- Passes a servo's torque to the inner ring of a turntable bearing, and makes the servo's horn run true with that bearing.
- Datum: the bearing's lower face and axis.
- Bearing: bore 75 mm, 0.6 mm corner chamfer, inner ring 83 mm outside. The part clamps it from below.
- Horn, fitted from below: disc 20 mm across and 2 mm thick, four M3 threads on a 14 mm circle, hub downwards.
- Four M4 clamp screws at 90° on a radius of 35.4 mm, just inside the bore, with nuts below.
- Room: screw ends hang down to 5.5 mm above the datum; the servo's top is 7 mm below it.
- Torque: 2.1 N m at stall.
- 1,000 a year.

Concentricity decides this part. A spigot of 74.95 mm sits in the bearing's 75 mm bore, and a pocket of 20.05 mm takes the horn's rim. Screws in clearance holes could not hold the horn that true. Both diameters are turned, the pocket being bored while the spigot is held in soft jaws. 6061-T6 machines cleanly.

The flange is 80 mm across and 3 mm thick, and the spigot stands 3 mm into the bearing, under the screw ends. The pocket is 2 mm deep, so the horn's disc lies flush and 4 mm of web remains above it. Each horn screw carries 2.1 / (4 x 0.007) = 75 N.

The clamp screws cut the spigot's rim. Round holes there would leave thin slivers, so they are slots, 4.3 mm wide and open to the edge. The laser cuts them in the blank together with the 8 mm centre hole.

The model, in CadQuery:

```python
"""Drive disc. Under the bearing's inner ring; z = 0 is the disc's own underside, 3 below the bearing's lower face."""

import math
import cadquery as cq

M4 = 4
M3_CLEAR, M4_CLEAR = 3.2, 4.3
HORN_D = 20
HORN_T = 2
BOLT_R = 7
CENTRE_HOLE = 8
ENTRY_CHAMFER = 0.3  # lead-in of the horn's pocket
DISC_D = 80
TABLE_BEARING = (75, 95, 10)  # 6815: bore, outside, width
CENTRING_PLAY = 0.1  # between the bearing's bore and the clamp screws in it
DISC_SCREW_R = (TABLE_BEARING[0] - M4) / 2 - CENTRING_PLAY
DRIVE_FLANGE, DRIVE_SPIGOT, DRIVE_CHAMFER, PILOT_PLAY = 3, 3, 0.5, 0.05


def polar(r, angle):
    return r * math.cos(math.radians(angle)), r * math.sin(math.radians(angle))


def cross(r=BOLT_R, x=0, y=0, start=0):
    """Four places on a circle."""
    return [(round(x + dx, 6), round(y + dy, 6)) for dx, dy in (polar(r, start + 90 * k) for k in range(4))]


def drive_disc_slots():
    """The disc screws pass at the spigot's rim, so they stand in open slots."""
    return (
        cq.Workplane("XY")
        .polarArray(DISC_D / 2, 0, 360, 4)
        .slot2D(DISC_D - 2 * DISC_SCREW_R + M4_CLEAR, M4_CLEAR)
        .extrude(DRIVE_FLANGE + DRIVE_SPIGOT)
    )


result = (
    cq.Workplane("XY")
    .circle(DISC_D / 2)
    .extrude(DRIVE_FLANGE)
    .faces(">Z")
    .workplane()
    .circle((TABLE_BEARING[0] - PILOT_PLAY) / 2)
    .extrude(DRIVE_SPIGOT)
    .faces(">Z")
    .edges()
    .chamfer(DRIVE_CHAMFER)
    .cut(cq.Workplane("XY").circle((HORN_D + PILOT_PLAY) / 2).extrude(HORN_T))
    .faces("<Z")
    .edges(cq.selectors.RadiusNthSelector(0))
    .chamfer(ENTRY_CHAMFER)
    .cut(drive_disc_slots())
    .faces(">Z")
    .workplane(origin=(0, 0, 0))
    .hole(CENTRE_HOLE)
    .pushPoints(cross())
    .hole(M3_CLEAR)
)
```
